Wanted: a 7-inch propeller that turns anticlockwise seen from above and pulls upward. Two go on each quadcopter, 24,000 a year.

It sits on a flat motor seat, 12 mm across, round a 5 mm stud that stands 15 mm above the seat. A flanged M5 lock nut, 7.1 mm high and 11.8 mm across its flange, clamps it, and the stud must come right through the nut. Friction at the hub carries the torque.

Standing still, it should give 22 N at 20,500 rpm for 0.33 N·m. In flight it turns at 22,000 rpm, and the aircraft must reach 120 km/h. The next rotor's axis is 194 mm away. The motor's rim, 34 mm across, lies 2.5 mm below the seat. Blades hit grass and twigs, and users replace them often, so the price must be low.

Frequent replacement calls for a moulded part. Glass-filled nylon, PA6-GF30, gives thin blades the stiffness that they need and is still tough.

At 22,000 rpm, 120 km/h needs an advance of 91 mm a turn without any slip. I set the outer third of the blades near 4.5 inches, 114 mm, which would give 151 km/h. Three blades share the thrust. Each is widest, about 20 mm, near a radius of 34 mm, and thins from 3.8 mm at the root to 1.1 mm near the tip. The section is a cambered aerofoil with a 0.3 mm trailing edge.

A blade weighs about 2 g, centred near 40 mm, so it pulls outward with over 400 N. The hub is therefore solid, 13 mm across, and the root section is about 20 mm². At 7 mm high, the hub leaves 0.9 mm of stud above the nut.

The blades don't overlap, so a plain two-part mould opens along the axis. The 5.1 mm bore is drilled afterwards. Thrust and torque are to be tested.

The model, in CadQuery:

```python
"""Propeller CCW."""

import math
import cadquery as cq

LEAD_IN = 0.3
PROP_HUB_D = 13
PROP_HUB_H = 7
PROP_BORE = 5.1
BLADES = 3
BLADE = [  # radius, leading edge, trailing edge, pitch angle, thickness, height of the chord on the blade's axis
    (4, 3.2, -3, 25, 3.8, 3.3), (12, 5.9, -5.1, 25, 2.9, 2.8), (22, 9.7, -7.4, 22.5, 2.3, 2.3), (34, 11.2, -7.7, 20, 1.9, 2.1),
    (46, 10.8, -7, 18, 1.7, 2), (58, 9.6, -6.1, 16.5, 1.5, 1.9), (70, 7.9, -5, 14.5, 1.3, 1.7), (82, 5.6, -3.9, 12.5, 1.1, 1.5)]
BLADE_TIP = [(84.5, 4.5, -3.7, 12, 1, 1.5), (86.5, 2.5, -3.5, 12, 0.9, 1.5), (87.9, -0.2, -3.4, 12, 0.7, 1.5), (88.8, -2.8, -3.3, 12, 0.4, 1.5)]  # raked back to a point
AEROFOIL = [(0.02, 0.42), (0.1, 0.82), (0.3, 1), (0.55, 0.94), (0.8, 0.63), (1, 0)]  # shares of the chord, from the nose, and of the thickness
CAMBER, TRAILING_EDGE = 0.04, 0.3  # a share of the chord; the edge's thickness


def turned(profile):
    """Revolves the corners (radius, height) about z."""
    return cq.Workplane("XZ").polyline(profile).close().revolve(360, (0, 0, 0), (0, 1, 0))


def mean_line(row, share):
    """y and z of a blade's cambered middle, at that share of the chord from the nose."""
    _, lead, trail, pitch, _, height = row
    y = lead + (trail - lead) * share
    return y, height + y * math.tan(math.radians(pitch)) + 4 * CAMBER * (lead - trail) * max(share * (1 - share), 0)


def blade_section(row, hand):
    """A cambered aerofoil: from the thin trailing edge over the back, round the nose, and along the hollow face."""
    radius, thick = row[0], row[4]
    skin = [(share, (thick * full + TRAILING_EDGE * share * (1 - full)) / 2) for share, full in AEROFOIL]
    skin = [*skin[::-1], (0, 0), *[(share, -half) for share, half in skin]]
    points = [cq.Vector(radius, hand * y, z + half) for share, half in skin for y, z in [mean_line(row, share)]]
    steps = [math.copysign(math.sqrt(share), -half) for share, half in skin]
    return cq.Wire.assembleEdges([cq.Edge.makeSpline(points, parameters=steps), cq.Edge.makeLine(points[-1], points[0])])


def propeller(hand):
    """The hub is solid: each blade pulls 500 N on it at full speed."""
    blade, tip = (
        cq.Workplane(obj=cq.Solid.makeLoft([blade_section(row, hand) for row in rows]))
        for rows in (BLADE, BLADE[-1:] + BLADE_TIP)
    )
    blade = blade.union(tip)
    hub, bore, draft = PROP_HUB_D / 2, PROP_BORE / 2, 0.06
    prop = turned([(bore + LEAD_IN, 0), (hub - draft, 0), (hub, PROP_HUB_H / 2), (hub - draft, PROP_HUB_H), (bore, PROP_HUB_H), (bore, LEAD_IN)])
    for i in range(BLADES):
        prop = prop.union(blade.rotate((0, 0, 0), (0, 0, 1), i * 360 / BLADES))
    return prop


result = propeller(1)
```
